When a tape cartridge is lowered onto its seats, two of these springs hold it there. They travel with the tray that carries it. Measure from the front edge of a slot in the tray's steel roof, at the roof's underside.

- Roof: 1 mm stainless steel, solid for 9 mm ahead of that edge. The slot behind it is 11.6 mm wide and open at the rear, so a spring can rise into it.
- The cartridge slides in from the front. Its flat top is 2.5 mm below the roof while carried and 2.0 mm below when seated. Before each unloading the tray sinks 1.25 mm further for a moment, while the cartridge stays on its seats, and the gap is then 0.75 mm.
- Force on the seated cartridge: 3 to 5 N from each spring.
- The fixing must not be worked loose by repeated bending.
- Quantity: 60,000 a year.

A leaf stamped from stainless 301 spring strip, 8.5 mm wide and 0.4 thick, fits the slot with 1.55 mm each side.

Its first 8 mm lie flat under the solid roof and are welded there, with two 2 mm spots side by side, 4 mm ahead of the slot's edge. As the cartridge lifts the leaf, it bends hardest at that edge, clear of the welds. They are not spared, though: the edge is a fulcrum, and the leaf pries at them. With 5 N on the crest, the pull is up to 1.5 x 5 x 28.9/4 = 54 N, and up to half of the edge's bending reaches the spots. Sound spots hold that pull once; whether they hold it for the drive's life must be tried on welded samples before the leaf is released.

The leaf runs on flat, then slopes down to a rounded crest 28.9 mm behind the edge and 5.2 mm below the roof. A seated cartridge lifts the crest by 3.2 mm. With I = 8.5 x 0.4³/12 = 0.045 mm⁴, the force is 3EI x 3.2/28.9³ = 3.4 N. The root stress is 6 x 3.4 x 28.9/(8.5 x 0.4²) = 430 MPa, which spring-temper strip stands.

At the tray's lowest, the lift is 5.2 - 0.75 = 4.45 mm, the force 4.8 N and the stress 610 MPa. The strip stands that too. This position sets the leaf's width: a leaf 10 mm wide would also fit the slot, but would press with 5.6 N here, 0.6 N over the limit. Some give between the welds and the edge takes off up to a tenth, which leaves both forces, seated and at the lowest, within 3 to 5 N.

The slope faces the incoming cartridge and rides up over it. The tip turns up again, so the rounded bend does the rubbing, not the cut edge.

The part in CadQuery (millimetres):

```python
"""Tray spring. Welded under the tray's roof, whose underside is z = 0; y = 0 is the leaf's front end, 8 mm ahead of the slot's edge.
It bends hardest at that edge; a seated cartridge lifts it by 3.2, and it presses with 3.4 N."""

import math

import cadquery as cq

LEAF_W = 8.5  # keeps the force under 5 N at the tray's lowest
LEAF_T = 0.4
BEND_R = 2  # inside radius

root = -LEAF_T / 2
path = [(0, root), (26, root), (37, -5.3), (41, -3)]  # middle plane of the sheet, (y, z)

# The two faces of the sheet, with mitred corners at the bends
headings = [math.atan2(z2 - z1, y2 - y1) for (y1, z1), (y2, z2) in zip(path, path[1:])]
upper, lower = [], []
for (y, z), a, b in zip(path, headings[:1] + headings, headings + headings[-1:]):
    reach = LEAF_T / 2 / math.cos((b - a) / 2)
    dy, dz = -reach * math.sin((a + b) / 2), reach * math.cos((a + b) / 2)
    upper.append((y + dy, z + dz))
    lower.append((y - dy, z - dz))


def corner(point):
    """Selects the edge across the leaf at a corner (y, z)."""
    return cq.selectors.NearestToPointSelector((0, *point))


result = (
    cq.Workplane("YZ")
    .polyline(upper + lower[::-1])
    .close()
    .extrude(LEAF_W / 2, both=True)
    .edges("|X")
    .edges(corner(lower[1]) + corner(upper[2]))
    .fillet(BEND_R)
    .edges("|X")
    .edges(corner(upper[1]) + corner(lower[2]))
    .fillet(BEND_R + LEAF_T)
)
```
